The enclosure frame of our lathe needs a rail along the top of each end, left and right. That makes 80 a year, and one piece should serve at both ends.

Heights are from the floor, y runs to the rear from the spindle line. At the front the rail stands on a 60 mm square post, y 330 to 390, whose top is at 2,358 mm. At the rear it meets a 60 mm square cross rail with its front face at y 1,238. A beam 120 mm high, with its top at 2,418 mm, butts against the inner sides of rail and post. The roof sheet lies on top at 2,418 mm.

The end wall, 2 mm sheet, lies against the outer side. Its upper M6 × 12 screws are at y 450 and 1,200, height 2,388 mm. The rail ties post, beam and cross rail together and otherwise carries sheet. At the right end an upright cable tray also meets its underside, from y 950 to 1,230. Oil mist and some coolant reach it.

Post and cross rail are 60 mm square, and the gap between post top and roof is 60 mm as well. The rail is therefore 60 × 60 × 4 mm tube in S235, sawn square to 908 mm. Its front end stands fully on the post and its rear end butts flat against the cross rail, so both joints are plain welds. The frame is powder-coated after welding.

The 4 mm wall is there for the screws: it gives an M6 thread four full turns, so the end wall needs no nuts inside a closed tube.

The threads sit 120 and 870 mm from the front end, at mid-height, and are tapped in both side walls. Either side can then face the end wall, and the pair that faces inward stays empty. Left and right rails would be the same piece without it: with its threads at mid-height, a rail tapped in one wall only fits the other end when it is rolled half a turn about its length. The second pair costs two more threads a rail and only spares the welder from minding which side faces out, so it can be left out.

The part in OpenSCAD (millimetres):

```openscad
// End top rail.

$fn = 96;

SHEET = 2;
REAR_Y = 1300;
ROOF_Z = 2420;
TUBE = 60;
TUBE_WALL = 4;
BEAM_Y = 330;
TOP_RAIL_Z = ROOF_Z - SHEET - TUBE / 2;
FRAME_Y = REAR_Y - SHEET - TUBE / 2;

END_SCREW_D = 6;
END_SCREW_YS = [450, 1200];

span = [BEAM_Y, FRAME_Y - TUBE / 2];
eps = 0.1;

// A square with rounded corners.
module outline(size, radius) {
    offset(r = radius)
        offset(delta = -radius)
            square(size, center = true);
}

module member() {
    translate([0, span[1], TOP_RAIL_Z])
        rotate([90, 0, 0])
            linear_extrude(span[1] - span[0])
                difference() {
                    outline(TUBE, TUBE_WALL + 1);
                    outline(TUBE - 2 * TUBE_WALL, 1);
                }
}

// The end wall's screws, through both side walls, so that either side can face the end wall.
module either_end() {
    for (y = END_SCREW_YS)
        translate([0, y, TOP_RAIL_Z])
            rotate([0, 90, 0])
                cylinder(d = END_SCREW_D, h = TUBE + 2 * eps, center = true);
}

difference() {
    member();
    either_end();
}
```
